Job: join the end of a hollow upright to a steel plate 22.5 mm away, with charge able to pass. Let z = 0 be the plate and x run backward.

The upright's front wall, 1.2 mm thick, starts at x = 1.9 and its end stands at z = 22.5. Inside it is 13.6 x 37.6 mm, and the inner face of its back wall is at x = 16.7. Two M4 x 8 screws come through the back, 9 and 19.5 mm above the end, with 5.3 mm left to engage. One M5 x 8 screw comes up through the plate at x = 5.5, also with 5.3 mm left.

The upright presses down with 60 N, and a push on the wall may put 100 N sideways along x at the M4 screws. Only one fastener per bracket reaches the plate. Quantity: 40,000 yearly.

One strip of 2.5 mm DC01, 36 mm wide, does the whole job when bent in a progressive die: a foot on the plate, a web up to z = 22.5, a shelf under the upright and a leg inside it. The 36 mm width clears the 37.6 mm bore. The leg lies flat against the back wall and rises 25.5 mm, past both screws.

The foot runs on to x = 15, which is 9.5 mm beyond its screw, and so resists tipping. The side push bends it most at the screw hole: 100 x 36.75 / ((36 - 5) x 2.5² / 6) = 114 MPa, below the steel's yield of about 140.

Sheet this thin gives few threads, so the holes are drawn into collars. M5 gets 3.5 mm of thread and M4 gets 3.2 mm, within the 5.3 mm that the screws offer. The inner bend radii equal the thickness.

The part in OpenSCAD (millimetres):

```openscad
// Bracket. Foot on the plate, shelf under the upright, leg inside it.

$fn = 96;
eps = 0.01;

HEIGHT = 563;
M4 = 4;
M5 = 5;
RIM = 9;
INSIDE = HEIGHT - 2 * RIM;
PANELS = 5;
SLOTS = 10;
PITCH = 10;
PANEL_PITCH = SLOTS * PITCH;
STACK = PANELS * PANEL_PITCH;
STACK_Z = (INSIDE - STACK) / 2;
UPRIGHT_X = 1.9;
UPRIGHT_T = 16;
UPRIGHT_WALL = 1.2;
FRAME_BACK = UPRIGHT_X + UPRIGHT_T;
SCREW_ZS = [9, 19.5];
SPIGOT_L = 25.5;
BRACKET_T = 2.5;
BRACKET_W = 36;
BRACKET_WEB = -6;
BRACKET_TOE = 15;
FOOT_SCREW = 5.5;
COLLAR_H = [[M4, 0.7], [M5, 1]];  // as high as the holes' metal gives

t = BRACKET_T;
leg = FRAME_BACK - UPRIGHT_WALL;
top = STACK_Z + SPIGOT_L;

// Centres of the bends
foot_bend = [BRACKET_WEB + 2 * t, 2 * t];
shelf_bend = [BRACKET_WEB + 2 * t, STACK_Z - 2 * t];
leg_bend = [leg - 2 * t, STACK_Z + t];

// Quarter arc from angle a to angle b
function arc(centre, r, a, b) =
    let (steps = $fn / 4)
    [for (i = [0:steps])
        let (w = a + (b - a) * i / steps)
        centre + r * [cos(w), sin(w)]];

module side() {
    polygon(concat(
        arc(foot_bend, 2 * t, 180, 270),
        [[BRACKET_TOE, 0], [BRACKET_TOE, t]],
        arc(foot_bend, t, 270, 180),
        arc(shelf_bend, t, 180, 90),
        arc(leg_bend, 2 * t, 270, 360),
        [[leg, top], [leg - t, top]],
        arc(leg_bend, t, 360, 270),
        arc(shelf_bend, 2 * t, 90, 180)
    ));
}

module at_foot_screw() {
    translate([FOOT_SCREW, 0, t]) children();
}

module at_leg_screws() {
    for (z = SCREW_ZS)
        translate([leg - t, 0, STACK_Z + z]) rotate([0, -90, 0]) children();
}

module collar(d) {
    translate([0, 0, -eps])
        cylinder(d = d + t, h = lookup(d, COLLAR_H) + eps);
}

module hole(d) {
    translate([0, 0, -t - eps])
        cylinder(d = d, h = t + lookup(d, COLLAR_H) + 2 * eps);
}

module bracket() {
    difference() {
        union() {
            rotate([90, 0, 0])
                linear_extrude(height = BRACKET_W, center = true) side();
            // Tapped collars
            at_foot_screw() collar(M5);
            at_leg_screws() collar(M4);
        }
        at_foot_screw() hole(M5);
        at_leg_screws() hole(M4);
    }
}

bracket();
```
